Twenty times a year we need a stationary axle for the belt wheels at one end of a crawler track. It bridges two aluminium side plates, 5 and 3 mm thick, whose facing sides are 116 mm apart and which have a 6.6 mm hole each on the axle's line; it should also hold the plates at that distance. A wheel hub turns on it in two plastic bushes of 10 mm bore, centred 14.75 mm from each plate, with a rubber lip seal for a 10 mm shaft outside each bush. With the belt jammed the hub presses on the axle with about 530 N. It spends its life at the waterline of a muddy paddy field.

Since the plates have plain holes, the axle can be a straight bar clamped between them by an M6 screw at each end. It is exactly 116 mm long and so also serves as a spacer.

Its diameter is 9.95 mm, which runs free in 10 mm bushes. Mud under a seal lip would score a soft bar, so I choose stainless 420, turned, hardened to about 50 HRC, then ground and passivated.

The M6 threads are 16 mm deep, so they still lie under the middle of each bush, where bending is greatest. Half the load, 265 N, at 14.75 mm gives 3.9 N m. On a 9.95 mm section with a 6 mm hole that is about 47 MPa, far below what the hardened steel bears.

Both ends have 0.4 mm chamfers, which keep the seal lips from being cut when the hub is pushed on.

CAD program (build123d, mm):

```python
"""Fixed axle."""

from functools import cache
from build123d import *

SLIP = 0.05  # comes off a pilot or a running shaft
LEAD = 0.4  # lead-in chamfer
FOOT = (Align.CENTER, Align.CENTER, Align.MIN)
FRAME_W = 116
AXLE_D = 10
AXLE_TAP_L = 16


def tapped_bar(d, length, thread, deep=None):
    """A round bar along z with a tapped hole in each end, or tapped through."""
    with BuildPart() as bar:
        Cylinder(d / 2, length, align=FOOT)
        chamfer(bar.edges().filter_by(GeomType.CIRCLE), LEAD)
        with Locations(Plane.XY.offset(length), Plane.YX):
            Hole(thread / 2, deep)
    return bar.part


@cache
def make_fixed_axle():
    return tapped_bar(AXLE_D - SLIP, FRAME_W, 6, AXLE_TAP_L)


result = make_fixed_axle()
```
